- Job: the belly of a 530 g six-legged robot. It holds the lower pivots of six hip carriers and is what the robot lies on.
- Datum: the underside, midway between the middle hips; x runs aft.
- Hips: 3 mm steel pins, 8 mm long, at x = -50, 0 and 50, y = ±18.5. Each must stand 4 mm above the plate's upper face, which lies 4 mm above the datum. Side load up to 14 N each.
- Upper plate: three 7 mm pillars on the centreline at x = -71, 22 and 65, ending 2.8 mm above the datum. Each takes a 3 mm countersunk screw from below. Pillar distances scatter by ±0.5 mm against this plate.
- Nose: a round skid, 19 mm across, plugs in from below at x = -92; its 23 mm flange bears on the underside.
- The underside slides on indoor floors.
- 20 a year.

The plate must place six pins exactly, yet go onto three pillars that never quite match it. It is a flat PETG print, 4 mm thick, sockets up, with round lobes 13 mm in radius about the hip pins. The pin holes are drilled to 3.1 mm in one jig and the pins glued in.

Only the middle pillar's socket is round, 7.4 mm, and it locates the plate. The end sockets are 8.4 by 7.4 mm, so they take the ±0.5 mm along the body and still keep the plate straight. Their screw holes and countersinks are drawn out by the same 1 mm. All sockets are 1.2 mm deep, and the countersinks keep the belly smooth.

The skid's hole is 19.6 mm wide, which gives 0.3 mm all round. Between it and the front socket 7 mm of plate remain.

The part in CadQuery (millimetres):

```python
"""Lower plate."""

import math
import cadquery as cq

PLAY = 0.3  # round the nose skid
FIT = 0.2  # round a pillar in its socket
LEAD_IN = 0.4
PIN_DRILL = 3.1
LARGE_CLEAR = 3.2
BELLY_T = 4
HIP_PITCH, HIP_Y, LOBE_R, WAIST_HALF, WAIST_R = 50, 18.5, 13, 13, 12
NOSE_A = 23
BELLY_X, BELLY_B = 84, 17.5
SKID_X = -92
SKID_SEAT_R = 9.5
WAIST_X = 77
WAIST_PIN = -12
PILLARS = (-71, 22, WAIST_X + WAIST_PIN)
PILLAR_D = 7
PILLAR_SUNK = 1.2
PILLAR_SLOT = 1  # the middle pillar locates the lower plate; the end pillars' sockets and screw holes are this much longer than wide
HIP_POINTS = [(x, y) for y in (-HIP_Y, HIP_Y) for x in (-HIP_PITCH, 0, HIP_PITCH)]


def pillar_holes(d, depth):
    """A round hole for the middle pillar, and holes drawn out along the body for the end ones."""
    front, middle, rear = PILLARS
    top = cq.Workplane("XY", origin=(0, 0, BELLY_T))
    slots = top.pushPoints([(front, 0), (rear, 0)]).slot2D(PILLAR_SLOT + d, d).extrude(-depth)
    return slots.union(top.center(middle, 0).circle(d / 2).extrude(-depth))


def lobed_body():
    """The thorax: a spine with a round lobe at each hip."""
    # where the waist fillets meet the spine and the lobes, from a hip
    rise = WAIST_HALF + WAIST_R - HIP_Y
    run = math.sqrt((LOBE_R + WAIST_R) ** 2 - rise**2)
    share = LOBE_R / (LOBE_R + WAIST_R)
    touch_x, touch_y = run * share, HIP_Y + rise * share
    half = (
        cq.Workplane("XY")
        .moveTo(-HIP_PITCH, 0)
        .lineTo(-HIP_PITCH, HIP_Y - LOBE_R)
        .threePointArc((-HIP_PITCH - LOBE_R, HIP_Y), (-HIP_PITCH + touch_x, touch_y))
        .tangentArcPoint((-HIP_PITCH + run, WAIST_HALF), relative=False)
        .lineTo(-run, WAIST_HALF)
        .tangentArcPoint((-touch_x, touch_y), relative=False)
        .threePointArc((0, HIP_Y + LOBE_R), (touch_x, touch_y))
        .tangentArcPoint((run, WAIST_HALF), relative=False)
        .lineTo(HIP_PITCH - run, WAIST_HALF)
        .tangentArcPoint((HIP_PITCH - touch_x, touch_y), relative=False)
        .threePointArc((HIP_PITCH + LOBE_R, HIP_Y), (HIP_PITCH, HIP_Y - LOBE_R))
        .lineTo(HIP_PITCH, 0)
        .close()
        .extrude(BELLY_T)
    )
    return half.mirror("XZ", union=True)


def chamfer_mouths(body, face, size):
    """Chamfer every hole that opens in a face."""
    return body.newObject(body.faces(face).val().innerWires()).edges().chamfer(size)


plate = (
    lobed_body()
    .union(cq.Workplane("XY").rect(2 * BELLY_X, 2 * WAIST_HALF).extrude(BELLY_T))
    .union(cq.Workplane("XY").center(-BELLY_X, 0).ellipse(NOSE_A, BELLY_B).extrude(BELLY_T))
    .union(cq.Workplane("XY").center(BELLY_X, 0).ellipse(NOSE_A, BELLY_B).extrude(BELLY_T))
)

# a socket for each pillar, and a countersink that keeps the belly smooth
plate = plate.cut(pillar_holes(LARGE_CLEAR, BELLY_T))
plate = chamfer_mouths(plate, "<Z", 1.4)
plate = plate.cut(pillar_holes(PILLAR_D + 2 * FIT, PILLAR_SUNK))

# the nose skid's seat and the hip pins
plate = plate.cut(cq.Workplane("XY").center(SKID_X, 0).circle(SKID_SEAT_R + PLAY).extrude(BELLY_T))
plate = plate.cut(cq.Workplane("XY").pushPoints(HIP_POINTS).circle(PIN_DRILL / 2).extrude(BELLY_T))
plate = chamfer_mouths(plate, ">Z", LEAD_IN)

# the plain slot between the front and middle hips
plate = plate.cut(cq.Workplane("XY").center(-HIP_PITCH / 2, 0).slot2D(30, 12).extrude(BELLY_T))

result = plate
```
